Two pairs of levers in a gripper are driven by one spool that moves 4 mm along its axis. Measured from its front end, the first pair's round tips, 5.9 mm in diameter, work 8.5 mm back with centres 10.6 to 11.3 mm off the axis; the second pair's, equally wide, work 35.25 mm back at 6.6 to 7.1 mm. No part of the tips comes nearer the axis than 7.6 and 5.6 mm. The spool seats on a rod 42.5 mm back, which has an 8 mm socket 3.5 mm deep, with a 0.5 mm chamfer at its mouth, and an M5 thread, and the screw comes from the front. A greased 30 mm housing bore is there to steady the front end against 242 N sideways. One pair may take the full 1,064 N. Plan for 300 a year.

Ring grooves let the spool turn freely, so it needs no key and is almost wholly lathe work. I use 42CrMo4, hardened against the tips' line contact, then ground on collar, grooves and spigot in one holding.

Both grooves are 6 mm wide, 0.1 mm over the tips. Their necks are 13 and 10 mm in diameter, which leaves 1.1 and 0.6 mm under the tips. The collars, 25 and 18 mm, keep the contact points on the flat flanks throughout the stroke.

The front collar is ground to 29.97 mm and is 4.5 mm long. It runs in the housing bore with 0.03 mm play and takes the side load.

A 5.5 mm hole lets the long M5 screw through. At the thinner neck the full force makes 1,064 / 55 = 19 MPa. The side load acts 36 mm ahead of that neck's rear end and adds at most 242 × 36 / 89 = 98 MPa in bending; hardened 42CrMo4 bears both with ease. Groove and waist roots have 0.6 mm fillets, and a 7.96 mm spigot centres the spool on the rod. The spigot's own root has a smaller fillet, 0.4 mm, which ends 4.38 mm off the axis. The socket's chamfer ends at 4.5 mm, so the fillet clears it by 0.12 mm and the spool's face seats. A 0.6 mm fillet would end at 4.58 mm, and the spool would bear on the 0.08 mm overlap before its face seats.

CAD program (FreeCAD, mm):

```python
"""Drive spool."""

import math

import FreeCAD as App
import Part
from FreeCAD import Vector

GUIDE_PLAY = 0.03  # play of the jaws and of the spool's guide collar, each ground to suit its anodised guide
PILOT_PLAY = 0.04  # play of a centring spigot
EDGE = 0.3  # broken edge
LEAD = 0.5  # lead-in of spigots and seats
CLEARANCE = {5: 5.5, 6: 6.6}
SCREW = 5
HOUSING_BORE = 30  # one bore guides the spool's collar and takes the cylinder's pilot
LONG_PIVOT_R = 28
LONG_PIVOT_AT = 54
SHORT_PIVOT_R = 20.5
SHORT_PIVOT_AT = 31
ROD_AT = 63.5
SPOOL_AT = 21
GUIDE_L = 4.5  # the front collar runs in the housing's bore, 49 mm ahead of the bush that guides the rod, and takes the levers' side load
SPOOL_SPIGOT = (8, 3)
SPOOL_COLLARS = (25, 18)  # for the short levers, for the long ones
SPOOL_NECKS = (13, 10)
SPOOL_WAIST = 12
COLLAR_T = 3.5
SPOOL_FILLET = 0.6
SPIGOT_FILLET = 0.4  # ends inside the chamfer of the rod's socket, so that the face seats
JAW_R = (8.5, 38.5)
RATIO = 2
JAW_TIP_AT = 11.5
SPOOL_TIP_D = 6
SPOOL_L = ROD_AT - SPOOL_AT
GUIDE_D = HOUSING_BORE - GUIDE_PLAY
JAW_MID = sum(JAW_R) / 2


def lever_tips(pivot_r, pivot_at):
    """Centres of a lever's jaw tip and spool tip, from its pivot: outward, forward."""
    out, forward = JAW_MID - pivot_r, pivot_at - JAW_TIP_AT
    return (out, forward), (-forward / RATIO, out / RATIO)


LONG_TIPS = lever_tips(LONG_PIVOT_R, LONG_PIVOT_AT)
SHORT_TIPS = lever_tips(SHORT_PIVOT_R, SHORT_PIVOT_AT)
SPOOL_GROOVES = (SPOOL_AT - SHORT_PIVOT_AT + SHORT_TIPS[1][1], SPOOL_AT - LONG_PIVOT_AT + LONG_TIPS[1][1])


def chamfered(corners):
    """The points of a closed half section. A corner is (diameter, z), with a third figure for its chamfer: one size, or (across, along)."""
    points = []
    for k, (d, z, *cut) in enumerate(corners):
        if not cut:
            points.append((d / 2, z))
            continue
        across, along = cut[0] if isinstance(cut[0], tuple) else cut * 2
        for d2, z2, *_ in (corners[k - 1], corners[(k + 1) % len(corners)]):
            points.append((d / 2 + math.copysign(across, d2 - d), z) if z2 == z else (d / 2, z + math.copysign(along, z2 - z)))
    return points


def half_section(corners):
    points = [Vector(x, 0, z) for x, z in chamfered(corners)]
    return Part.Face(Part.makePolygon(points + points[:1]))


def revolved(section):
    return section.revolve(Vector(0, 0, 0), Vector(0, 0, 1), 360)


SPOOL_END = -SPOOL_L - SPOOL_SPIGOT[1]
WAIST_Z = (SPOOL_GROOVES[0] - SPOOL_TIP_D / 2 - COLLAR_T, SPOOL_GROOVES[1] + SPOOL_TIP_D / 2 + COLLAR_T)
SPOOL_SECTION = [
    (CLEARANCE[SCREW], 0), (GUIDE_D, 0, LEAD), (GUIDE_D, -GUIDE_L, EDGE), (SPOOL_COLLARS[0], -GUIDE_L),
    (SPOOL_COLLARS[0], WAIST_Z[0]), (SPOOL_WAIST, WAIST_Z[0]), (SPOOL_WAIST, WAIST_Z[1]),
    (SPOOL_COLLARS[1], WAIST_Z[1]), (SPOOL_COLLARS[1], -SPOOL_L, EDGE), (SPOOL_SPIGOT[0] - PILOT_PLAY, -SPOOL_L),
    (SPOOL_SPIGOT[0] - PILOT_PLAY, SPOOL_END, EDGE), (CLEARANCE[SCREW], SPOOL_END),
]


def spool_groove(neck, z, collar):
    """Half section of a lever groove with its lead-ins."""
    a, b = z - SPOOL_TIP_D / 2, z + SPOOL_TIP_D / 2
    return half_section([(neck, a), (collar - 2 * EDGE, a), (collar, a - EDGE), (collar, b + EDGE), (collar - 2 * EDGE, b), (neck, b)])


def circles(shape):
    return [e for e in shape.Edges if isinstance(e.Curve, Part.Circle)]


spool = revolved(half_section(SPOOL_SECTION))
for neck, z, collar in zip(SPOOL_NECKS, SPOOL_GROOVES, SPOOL_COLLARS):
    spool = spool.cut(revolved(spool_groove(neck, z, collar)))
spool = spool.removeSplitter()
roots = [e for e in circles(spool) if round(2 * e.Curve.Radius, 3) in (*SPOOL_NECKS, SPOOL_WAIST)]
spool = spool.makeFillet(SPOOL_FILLET, roots)
seat = [e for e in circles(spool) if abs(e.Curve.Center.z + SPOOL_L) < 1e-5]
spool = spool.makeFillet(SPIGOT_FILLET, [min(seat, key=lambda e: e.Curve.Radius)])

result = spool
Part.show(result)
```
